A roller chain joins the front and rear axles on each side of a combat robot, at a fixed distance of 209.6 mm. As it wears, something has to take up the slack by lifting the upper run from below. Two are needed, one a side.

Take the front axle's centre as datum, with sizes rearward and up. The new chain's underside runs at 26.0 up. Seen from the frame rail's face, the chain lies between 2.3 and 14.1 mm. The 10 mm thick rail has two upright slots for M5 x 25 screws, at 82.5 and 104.5 rearward; the screws can stand anywhere from 12 below the datum to 10 above it. A gearmotor of 42 mm diameter has its axis at 139.5 rearward, level with the datum, and may come 1 mm nearer.

The chain pulls up to 526 N. It runs dry among dust, and the adjustment is made from outside the rail.

A steel chain will rub on this part without oil, so I choose acetal, which slides well and wears before the chain does. A 15 mm plate bolted flat to the rail covers the chain's full width.

With the screws at the bottom of their slots, the top must just meet a new chain, 38 mm above them. Another 7 mm below the screws makes the block 45 mm high. The slots then let it rise 22 mm. That takes up about 22²/2 × (1/80 + 1/103) = 5 mm of chain, a little under 1% of its length. At full lift, the strongest pull presses on it with about 260 N.

The top is 44 mm long, with 8 mm radii that lead the chain on and off. The sides taper to a 34 mm foot and leave about 5 mm to the gearmotor at its nearest.

The outline is routed from plate. Both holes are tapped M5 right through, so the screws work from outside and have 15 mm of thread in the plastic.

The part in CadQuery (millimetres):

```python
"""Chain slider.

x points rearward, y up and z through the plate. The origin is the middle of the top, which at the lowest
setting lies 93.5 rearward of the front axle's centre and 26.0 above it. SLIDER_Y counts from a point 106.5
ahead of that axle; AXLE_Z and SLIDER_SCREW_Z count from the ground.
"""

import math
import cadquery as cq

CHAIN_PITCH = 9.525
CHAIN_HIGH = 8.8
AXLE_TEETH = 20
WHEEL_D = 150
AXLE_Z = WHEEL_D / 2
SLIDER_Y = 200
SLIDER_L = 44
SLIDER_FOOT = 34
SLIDER_H = 45
SLIDER_T = 15
SLIDER_SCREW, SLIDER_SCREW_Z = 11, 63  # the screws' distance from the slider's middle, and their lowest height


def pitch_r(teeth):
    return CHAIN_PITCH / 2 / math.sin(math.pi / teeth)


SLIDER_TOP = AXLE_Z + pitch_r(AXLE_TEETH) - CHAIN_HIGH / 2
SLIDER_SCREWS = [(SLIDER_Y + way * SLIDER_SCREW, SLIDER_SCREW_Z) for way in (-1, 1)]


def slider_outline():
    """The chain runs on y = 0."""
    corners = [(-SLIDER_FOOT / 2, -SLIDER_H), (SLIDER_FOOT / 2, -SLIDER_H), (SLIDER_L / 2, 0), (-SLIDER_L / 2, 0)]
    return cq.Sketch().polygon(corners + corners[:1]).vertices(">Y").fillet(8).reset()


slider = (
    cq.Workplane("XY")
    .placeSketch(slider_outline())
    .extrude(SLIDER_T)
    .faces(">Z")
    .workplane(origin=(0, 0, 0))
    .pushPoints([(y - SLIDER_Y, z - SLIDER_TOP) for y, z in SLIDER_SCREWS])
    .hole(5)
)

result = slider
```
